To turn a robot's leg about its upright axis, a hardened steel pinion (20 teeth, module 0.8, 20 degrees) drives this wheel at 2:1 on centres of 24 mm, with up to 4 N m at the wheel. The wheel sits on a 17 mm shaft and fills the 11 mm between two bearings' inner rings, which are 19.9 mm across, and must pass the leg's thrust from one to the other; measured from the ring on the leg's side, the shaft's 3 mm cross hole is at 3 mm and the pinion's teeth run from 4.8 to 10.8 mm. Greased, and with two needed a year, it should weigh as little as it can.

Forty teeth of module 0.8 follow from the ratio and the centres. At 4 N m the tooth force is 4 / 0.016 = 250 N, and bending at the root of a 5.5 mm face is about 146 MPa. 7075 carries that at some 12 g; steel would weigh 33 g. Hard anodising gives the flanks a surface that can run against the steel pinion.

The blank is turned and reamed, then hobbed. A 24 mm hub leaves 3.5 mm round the shaft for the cross pin, and a 0.8 mm fillet joins it to the toothed disc.

Each end has a land 19.5 mm across and 0.5 mm high. The lands touch only the inner rings and carry the thrust, while the rest of the wheel stays clear of the outer rings. Bore and lands are masked during anodising, so the coating can't spoil the 17.02 mm fit or the 11 mm length.

The part in build123d (millimetres):

```python
"""Hip wheel. Its lands bear on the inner rings of both bearings, and pass the leg's thrust on.

z = 0 is the toothed disc's face away from the leg; the ring on the leg's side lies at z = 10.5, and distances from it run down.
"""

import math
from build123d import *

LEAD = 0.3  # lead-in at the bore's mouth and on outer corners
SLIP = 0.04  # half of it is added to the bore
MODULE = 0.8
WHEEL_TEETH = 40
BACKLASH = 0.04
FLOOR_T = 6
HIP_BORE = 17
HIP_COLLAR = 19.5
WHEEL_HUB = 5
WHEEL_FACE = 5.5
WHEEL_FILLET = 0.8  # at the foot of the hub
HIP_HUB_D, WHEEL_LAND = 24, 0.5  # a wheel touches only the inner rings, with its lands
CROSS_PIN_D, CROSS_PIN_AT = 3, 9  # as long as its hub is wide; presses on the shaft with 28 MPa at 4 N m. The 9 counts from FLOOR_T beyond the ring on the leg's side
X, Y, Z, O = Vector(1, 0, 0), Vector(0, 1, 0), Vector(0, 0, 1), Vector(0, 0, 0)


def polar(r, angle, centre=(0, 0)):
    return centre[0] + r * math.cos(math.radians(angle)), centre[1] + r * math.sin(math.radians(angle))


def gear_outline(teeth, module=MODULE):
    """Involute teeth of 20 degrees, the first on +x."""
    pitch = module * teeth / 2
    base, root, tip = pitch * math.cos(math.radians(20)), pitch - 1.25 * module, pitch + module
    involute = lambda r: math.tan(a := math.acos(min(base / r, 1))) - a
    half = lambda r: math.degrees((math.pi * module / 2 - BACKLASH) / (2 * pitch) + involute(pitch) - involute(r))
    flank, step, edges = (max(base, root), pitch, tip), 360 / teeth, []
    for at in (k * step for k in range(teeth)):
        for k in (-1, 1):
            edges.append(Edge.make_three_point_arc(*(polar(r, at + k * half(r)) for r in flank)))
            if base > root:
                edges.append(Edge.make_line(polar(root, at + k * half(root)), polar(base, at + k * half(root))))
        edges.append(Edge.make_three_point_arc(*(polar(tip, at + k * half(tip)) for k in (-1, 0, 1))))
        edges.append(Edge.make_three_point_arc(polar(root, at + half(root)), polar(root, at + step / 2), polar(root, at + step - half(root))))
    return Face(Wire(edges))


def stepped(start, *lands):
    """The outline (r, z) of a turned piece from z = start up, each land as (diameter, where it ends); outer corners get a lead-in."""
    points, sizes = [], [0, *(d for d, _ in lands), 0]
    for k, (d, end) in enumerate(lands):
        r = d / 2
        points += [(max(r - LEAD, sizes[k] / 2), start), (r, start + LEAD)] if d > sizes[k] else [(r, start)]
        points += [(r, end - LEAD), (r - LEAD, end)] if d > sizes[k + 2] else [(r, end)]
        start = end
    return points


def section(outline):
    """Half the section of a round piece, closed along its axis."""
    points = [(0, outline[0][1]), *outline, (0, outline[-1][1])]
    points = [p for p, before in zip(points, [None, *points]) if p != before]
    return Face(Wire.make_polygon([(r, 0, z) for r, z in points]))


def frame(at=O, z=Z, x=None):
    return Plane(at, x_dir=x or (Y if abs(Vector(z).X) > 0.5 else X), z_dir=z).location


def cross_drill(d, points, way, depth):
    with Locations(*(frame(p, way) for p in points)):
        Cylinder(d / 2, depth, align=(Align.CENTER, Align.CENTER, Align.MAX), mode=Mode.SUBTRACT)


def seat(d, points, way, depth):
    """Bores with a lead-in at the mouth, which opens toward way."""
    tool = Solid.revolve(section([(d / 2, -depth), (d / 2, -LEAD), (d / 2 + LEAD, 0)]), 360, Axis.Z)
    with Locations(*(frame(p, way) for p in points)):
        add(tool, mode=Mode.SUBTRACT)


WHEEL_AT = -FLOOR_T - WHEEL_HUB - WHEEL_FACE
HIP_WHEEL_OUTLINE = stepped(-WHEEL_LAND, (HIP_COLLAR, 0), (MODULE * (WHEEL_TEETH + 2), WHEEL_FACE), (HIP_HUB_D, WHEEL_FACE + WHEEL_HUB - WHEEL_LAND),
                            (HIP_COLLAR, WHEEL_FACE + WHEEL_HUB))
WHEEL_PIN_AT = -WHEEL_AT - CROSS_PIN_AT


def toothed_wheel(outline):
    with BuildPart() as wheel:
        revolve(section(outline), Axis.Z)
        fillet(wheel.edges().filter_by_position(Axis.Z, WHEEL_FACE, WHEEL_FACE).sort_by(SortBy.LENGTH)[0], WHEEL_FILLET)
        extrude(gear_outline(WHEEL_TEETH), WHEEL_FACE + WHEEL_HUB, dir=Z, both=True, mode=Mode.INTERSECT)
    return wheel.part


with BuildPart() as wheel:
    add(toothed_wheel(HIP_WHEEL_OUTLINE))
    seat(HIP_BORE + SLIP / 2, [(0, 0, WHEEL_FACE + WHEEL_HUB)], Z, WHEEL_LAND + WHEEL_FACE + WHEEL_HUB)
    cross_drill(CROSS_PIN_D, [(0, HIP_HUB_D / 2, WHEEL_PIN_AT)], Y, HIP_HUB_D)

result = wheel.part
```
